One of the arm's wrist drives runs through a long steel tube, and each end of that tube needs a piece that plugs into a splined socket.

Take the tube's end face as zero. Inward, the tube is 40 mm outside and bored 32.3 mm for 38 mm. Outward, the socket has an involute spline of module 1 with 33 teeth and a pressure angle of 20 degrees, which starts 16.5 mm out and ends at 41.5. A shoulder stands at 46.5 mm, and the tube floats between the two shoulders.

A second shaft, 22 mm thick, turns inside at another speed. On assembly everything passes through a bearing of 40 mm bore. The torque reverses and peaks at 27 N m, in grease. Each arm takes two, so 8,000 a year.

The piece has to join the tube for good and still slide in its socket. A spigot of 32.36 mm, 36 long, is pressed into the tube with 0.06 mm of interference. I estimate that it holds 240 N m, far above 27, but a test piece should confirm it. A 39 mm collar stops it at the tube's face and still passes the 40 mm bearing.

The spline is 30 mm long and ends 46 mm out, so each end has 0.5 mm to float. A 1.5 mm chamfer leads it in. Behind it a neck of 30.4 mm, just under the tooth roots, lets the hob run out. With the 25 mm bore that neck sees about 9 MPa in shear.

The bore leaves 1.5 mm round the inner shaft.

It is turned and drilled from 16MnCr5 and hobbed. Case-hardening keeps the sliding teeth from wearing, and the spigot is ground afterwards.

CAD program (CadQuery, mm):

```python
"""Splined end. z = 0 is the spline's free end and z runs toward the tube, whose end face lies at z = 46."""

import math
import cadquery as cq

LEAD, LONG_LEAD = 0.5, 1.5  # lead-in chamfers
SPLINE_PLAY = 0.03  # off a spline's teeth
MODULE, COUNT = 1, 33
SPLINE_LENGTH, HOB_ROOM = 30, 12
END_REACH, END_SPIGOT, END_SEAT, END_PRESS = 46, 36, 32.3, 0.06

tip = MODULE * (COUNT + 2) / 2
neck = MODULE * (COUNT - 2.6) / 2
collar = 39 / 2
seat = (END_SEAT + END_PRESS) / 2
bore = 25 / 2
neck_end = SPLINE_LENGTH + HOB_ROOM
top = END_REACH + END_SPIGOT


def polar(radius, angle):
    return radius * math.cos(math.radians(angle)), radius * math.sin(math.radians(angle))


def half_tooth(radius, module, count, pressure, backlash):
    """Half the angle that an involute tooth spans at a radius."""
    pitch, angle = module * count / 2, math.radians(pressure)
    roll = math.acos(min(pitch * math.cos(angle) / radius, 1))
    return math.degrees((math.pi * module / 2 - backlash) / (2 * pitch) + math.tan(angle) - angle - math.tan(roll) + roll)


def tooth_gaps(module, count, length, thinned):
    """The room around a spur gear with a tooth on +x."""
    pitch = module * count / 2
    root = pitch - 1.25 * module
    radii = (max(pitch * math.cos(math.radians(20)), pitch - 0.9 * module), pitch, pitch + module + 0.05)
    halves = [half_tooth(r, module, count, 20, thinned) for r in radii]
    foot = halves[0] + math.degrees(0.16 * module / root)
    gaps = cq.Workplane("XY").circle(tip + 1).moveTo(*polar(root, -foot))
    for k in range(count):
        angle = 360 * k / count
        rising, falling = ([polar(r, angle + side * h) for r, h in zip(radii, halves)] for side in (-1, 1))
        gaps = (
            gaps.lineTo(*rising[0])
            .threePointArc(rising[1], rising[2])
            .lineTo(*falling[2])
            .threePointArc(falling[1], falling[0])
            .lineTo(*polar(root, angle + foot))
        )
        if k < count - 1:
            gaps = gaps.lineTo(*polar(root, angle + 360 / count - foot))
    return gaps.close().extrude(length)


# The closed (radius, z) section, its square outer corners chamfered
section = [
    (bore + LEAD, 0),
    (tip - LONG_LEAD, 0),
    (tip, LONG_LEAD),
    (tip, SPLINE_LENGTH - LEAD),
    (tip - LEAD, SPLINE_LENGTH),
    (neck, SPLINE_LENGTH),
    (neck, neck_end),
    (collar - LEAD, neck_end),
    (collar, neck_end + LEAD),
    (collar, END_REACH - LEAD),
    (collar - LEAD, END_REACH),
    (seat, END_REACH),
    (seat, top - LEAD),
    (seat - LEAD, top),
    (14.5, top),
    (bore, top - 4),
    (bore, LEAD),
]

piece = cq.Workplane("XZ").polyline(section).close().revolve(360, (0, 0, 0), (0, 1, 0))
result = piece.cut(tooth_gaps(MODULE, COUNT, SPLINE_LENGTH, SPLINE_PLAY))
```
